This part links one dial of a four-dial lock to the bolt that the code must free. Heights are in mm from its lower end.

- Four stack end to end at 7.7 pitch and turn in 7.04 bores.
- A 2.6 shaft passes through, with a lug 1.6 wide, 2.3 long and 2.3 in radius, whose underside is at 5.05 and is narrowed to 1.3 by a 0.15 chamfer a side. The lug must turn free, drop 1.6 at the right code only, and otherwise land within 0.4.
- The dial spans 0.35 to 4.25, bore 7.04. Ten grooves run 2 down from its upper face to radius 4.4, 1.19 wide, flaring to 1.95 over the top 0.55.
- Lifting by 2.2 must free the dial, keep the lug engaged, and let the upper end enter the next dial's bore, at 8.05.
- One digit off, the lug presses with 94 N.
- Greased, in damp air; 800,000 a year.

With the code one digit off, the lug touches only about 0.8 mm² of ledge, so 94 N makes about 120 MPa. Die-cast zinc takes that, and forms the ledge, keyway and keys in one shot.

The lower bore is 2.84 mm at its narrowest and fits the shaft. At 4.7 mm height it opens to 5 mm, leaving a ledge 0.35 mm under the lug. One keyway, 1.8 mm wide at the ledge, lets the 1.6 mm lug through. The two bores are drafted in opposite directions, so two core pins meet at the ledge.

Five outside keys are enough to drive the dial. They are 1.6 mm long, so a 2.2 mm lift clears them by 0.6 mm, and their lower ends are pointed to find the grooves again. A 0.3 mm chamfer on the top rim leads it into the next dial's bore.

The part in CadQuery (millimetres):

```python
"""Sleeve."""

from math import radians, sqrt, tan
import cadquery as cq

PLAY = 0.12  # a side, in running fits
PIN_DRAFT = 1.5
DIAL_W = 3.9
PITCH = 7.7
SLEEVE_D, SLEEVE_BORE, LEDGE, SLEEVE_BELOW = 6.8, 5, 4.7, 0.35
KEYS, KEY_W, KEY_L, KEY_R = 5, 0.95, 1.6, 4.2
KEY_LEAD, LEAD_L = 0.38, 0.55  # keys are pointed and grooves flared: they mesh from 12 degrees off, and a lifted sleeve strays 9
SLEEVE_LEAD = 0.3  # a lifted sleeve's rim enters the next dial's bore
SHAFT_D = 2.6
KEYWAY_W = 1.8

r, bore, key_top, lean = SLEEVE_D / 2, SHAFT_D / 2 + PLAY, SLEEVE_BELOW + DIAL_W, 0.06
flare = tan(radians(PIN_DRAFT))
sleeve = (
    cq.Workplane("XZ")
    .polyline([
        (bore + flare * LEDGE, 0), (r - lean, 0), (r, key_top), (r - lean, PITCH - SLEEVE_LEAD), (r - lean - SLEEVE_LEAD, PITCH),
        (SLEEVE_BORE / 2 + flare * (PITCH - LEDGE), PITCH), (SLEEVE_BORE / 2, LEDGE), (bore, LEDGE),
    ])
    .close()
    .revolve(360, (0, 0, 0), (0, 1, 0))
)

key = (  # pointed below, to find the dial's grooves
    cq.Workplane("YZ", origin=(KEY_R, 0, key_top))
    .polyline([
        (KEY_W / 2, 0), (KEY_W / 2, LEAD_L - KEY_L), (KEY_W / 2 - KEY_LEAD, -KEY_L),
        (KEY_LEAD - KEY_W / 2, -KEY_L), (-KEY_W / 2, LEAD_L - KEY_L), (-KEY_W / 2, 0),
    ])
    .close()
    .extrude(r - KEY_R - 0.4)
)
for i in range(KEYS):
    sleeve = sleeve.union(key.rotate((0, 0, 0), (0, 0, 1), i * 360 / KEYS))

keyway_r, keyway_y = SLEEVE_BORE / 2 + flare * LEDGE, KEYWAY_W / 2 + flare * LEDGE
keyway_x = sqrt(keyway_r**2 - keyway_y**2)
keyway = (
    cq.Workplane("XY")
    .moveTo(0, -keyway_y)
    .lineTo(keyway_x, -keyway_y)
    .threePointArc((keyway_r, 0), (keyway_x, keyway_y))
    .lineTo(0, keyway_y)
    .close()
    .extrude(LEDGE, taper=PIN_DRAFT)
)

result = sleeve.cut(keyway)
```
